Behind each servo of a walking robot, a fork's second ear needs a plain bearing. The servo's output is on the other side and fixes the fork along the axis.

- Journal: fixed stainless bush, 6.9 mm diameter. It is put in from outside, through this part, once the fork is on.
- Ear: 1.21 mm thick, 9 mm bore, two 2.4 mm holes on a 14 mm circle for M2 x 4 screws from outside. Its inner face is 6.8 mm behind the servo's back.
- Screw heads behind the servo stand up to 3.1 mm from its back. The fork slides on sideways over them, lifted 0.7 mm toward the servo, with this part already in it.
- Motion: rocks at every step, within 90° each way. Radial load up to 18 N.
- Dusty, dry fields; nobody will oil it.
- 90 a year.

With no oil and slow rocking motion, acetal on stainless steel is a natural pair. The part is a turned disc, bored 7 mm for 0.1 mm of play on the journal. The load is light: 18 N / (6.9 × 3.5 mm) = 0.7 MPa.

Thickness comes from the way the fork goes on. Between the ear and the screw heads there are 3.7 mm, and the lift takes 0.7 mm, so 3 mm is the most that the disc can have. The fork's other ear needs 0.6 mm of that lift to clear a boss on the servo's output, so 0.1 mm is all the play there is for passing the heads. An 8.9 mm boss, 1.1 mm high, centres it in the ear and stays just below the ear's outer face. It also lengthens the bearing to 4.1 mm, or 3.5 mm between its chamfers.

Two M2 threads go right into the acetal; the screws reach 2.8 mm deep and don't come through. An 18 mm diameter leaves 1 mm of wall outside them. Boss, rim and bore are turned in one chucking, so they run true. Nothing holds the disc along the journal, so it can't fight the servo's output over the fork's position.

CAD program (CadQuery, mm):

```python
"""Idler. Acetal disc, centred in the fork's second ear by its boss and tapped M2; it runs on the pivot bush and floats along it. z = 0 is the ear's inner face, and z points toward the servo."""

import cadquery as cq

M2 = 2
EAR_CIRCLE, EAR_BORE = 14, 9  # circle of the two M2 screws; the bore of the fork's ear
PILOT_D = EAR_BORE - 0.1
IDLER_PILOT = 1.1
IDLER_D, IDLER_T, IDLER_BORE = 18, 3, 7
LEAD_IN = 0.3
EAR_SCREWS = [(0, -EAR_CIRCLE / 2), (0, EAR_CIRCLE / 2)]

idler = (
    cq.Workplane("XY")
    .circle(IDLER_D / 2)
    .extrude(IDLER_T)
    .faces("<Z")
    .edges()
    .chamfer(LEAD_IN)
    .union(cq.Workplane("XY").circle(PILOT_D / 2).extrude(-IDLER_PILOT))
    .faces(">Z")
    .workplane(origin=(0, 0, 0))
    .hole(IDLER_BORE)
    .faces("<Z or >Z")
    .edges()
    .chamfer(LEAD_IN)
    .faces(">Z")
    .workplane(origin=(0, 0, 0))
    .pushPoints(EAR_SCREWS)
    .hole(M2)
)

result = idler
```
